- Holds a drone's folding arm up. It must snap shut by itself as the arm is raised, and open by thumb.
- Datum: x outward from the hinge's parting face, z up from the arm's axis.
- It lies in a slot 12.4 mm wide, with its floor at z 26, between ears from x -20 to 37. Beyond them the arm's top stays at z 26 as far as x 75.
- Catch: a 6 mm steel pin at x -11, z 32, on the hinge's fixed half. It is an eccentric, which can be turned to set it by up to 0.6 mm either way along x.
- Pivot: a 6 mm dowel at x 29, z 32, on the arm.
- A 5 mm safety pin crosses at x 14, z 33 when shut.
- A 7 mm coil spring stands at x 58 with its foot at z 24.5. It is 15 mm long when shut and pushes with 7 to 15 N.
- A hard landing pulls the catch and pivot apart with 4.5 kN.
- Play and wear must not loosen it. Outdoors; 240 a year.

Everything happens in one plane, so the lever is a flat profile, 12 mm thick, milled from 7075-T6 and hard anodised against wear.

The hook reaches behind the catch. Its face leans by 6 degrees, so the spring drives it down until no play is left, and friction holds it there. The roof stays 1.5 mm above the pin to leave room for that travel. The eye for the safety pin is 6 mm for the same reason. The heel meets the slot's floor once the hook has sunk by 1.1 mm, which takes up only 0.1 mm of play. So the catch is turned until the hook is tight when the arm is first fitted, and again before wear has used that up. A ramp on the nose lifts the hook over the pin as the arm comes up.

The neck over the catch decides the depth. With 7 x 12 mm, the 4.5 kN acts 8 mm off its middle: 54 MPa of pull and 367 of bending make 421 MPa, under the alloy's yield of about 500.

Behind the pivot a thumb pad covers the spring. A toe stops it at 11 degrees, when the hook's tip has just cleared the pin.

CAD program (OpenSCAD, mm):

```openscad
// Lock lever.

$fn = 96;

HINGE_D = 52;
SMALL_R = 2.1;
LEVER_W = 12;
CATCH_X = -11;
PIVOT_X = 29;
LOCK_Z = 32;
PIVOT_BORE = 6.03;
CATCH_D = 6;
LEVER_NOSE = -21;
LEVER_END = 80;
LEVER_TOP = 43.5;
LEVER_HUB_R = 5.5;
LEVER_OPEN = 11;
THUMB_UNDER = 38;
TOOTH_Z = 27.5;
TOOTH_TIP = 1;
HOOK_ROOF = 36.5;
HEEL = [3, 8];
TOE = [70, 74];
HOOK_WEDGE = 6;  // the spring drives the self-locking wedge down until the joint has no play, and follows its wear
HEEL_GAP = 0.7;
SAFETY_X = 14;
SAFETY_Z = 33;
SAFETY_EYE = 6;
SPRING_X = 58;
SPRING_SEAT_D = 7.5;
SPRING_SEAT = 1.5;

eps = 0.01;

function unit(v) = v / norm(v);

// The arc of radius r that rounds corner p between its neighbours a and b.
function arc(a, p, b, r) =
    let (u = unit(a - p), v = unit(b - p),
         half = acos(u * v) / 2,
         centre = p + unit(u + v) * r / sin(half),
         from = p + u * r / tan(half) - centre,
         start = atan2(from[1], from[0]),
         turn = sign(cross(v, u)) * (180 - 2 * half),
         steps = ceil($fn * abs(turn) / 360))
    [for (i = [0 : steps]) centre + r * [cos(start + turn * i / steps), sin(start + turn * i / steps)]];

// A polygon from [point, corner radius] pairs; radius 0 stays sharp.
module rounded_polygon(corners) {
    n = len(corners);
    polygon([for (i = [0 : n - 1])
        let (p = corners[i][0], r = corners[i][1])
        each r > 0 ? arc(corners[(i + n - 1) % n][0], p, corners[(i + 1) % n][0], r) : [p]]);
}

// A point on the wedge face of the hook at height z.
function hook(z) = [CATCH_X - CATCH_D / 2 / cos(HOOK_WEDGE) + (z - LOCK_Z) * tan(HOOK_WEDGE), z];

module side() {
    heel_z = HINGE_D / 2 + HEEL_GAP;
    toe_z = LOCK_Z + (HINGE_D / 2 - LOCK_Z + (TOE[1] - PIVOT_X) * sin(LEVER_OPEN)) / cos(LEVER_OPEN);
    difference() {
        rounded_polygon([
            [[LEVER_NOSE, LEVER_TOP], SMALL_R],
            [[LEVER_NOSE, HOOK_ROOF], 0],
            [[hook(TOOTH_Z)[0] - TOOTH_TIP, TOOTH_Z], 0],
            [hook(TOOTH_Z), 0],
            [hook(HOOK_ROOF), SMALL_R],
            [[CATCH_X + 3, HOOK_ROOF], SMALL_R],
            [[HEEL[0], heel_z], 0],
            [[HEEL[1], heel_z], 0],
            [[PIVOT_X + 1, LOCK_Z - LEVER_HUB_R], 0],
            [[PIVOT_X + 20, THUMB_UNDER], SMALL_R],
            [[TOE[0], THUMB_UNDER], SMALL_R],
            [[TOE[0], toe_z], 0],
            [[TOE[1], toe_z], 0],
            [[LEVER_END, THUMB_UNDER], 0],
            [[LEVER_END, LEVER_TOP], SMALL_R]
        ]);
        translate([PIVOT_X, LOCK_Z]) circle(d = PIVOT_BORE);
        translate([SAFETY_X, SAFETY_Z]) circle(d = SAFETY_EYE);
    }
}

// Flat, as it lies in the hinge frame's x and z: a wedge hook with a ramp, a heel to rest on when the arm is folded, the pivot, a thumb pad and a toe that limits the stroke.
module lock_lever() {
    difference() {
        linear_extrude(LEVER_W, center = true) side();
        translate([SPRING_X, THUMB_UNDER - eps, 0])
            rotate([-90, 0, 0])
                cylinder(d = SPRING_SEAT_D, h = SPRING_SEAT + eps);
    }
}

lock_lever();
```
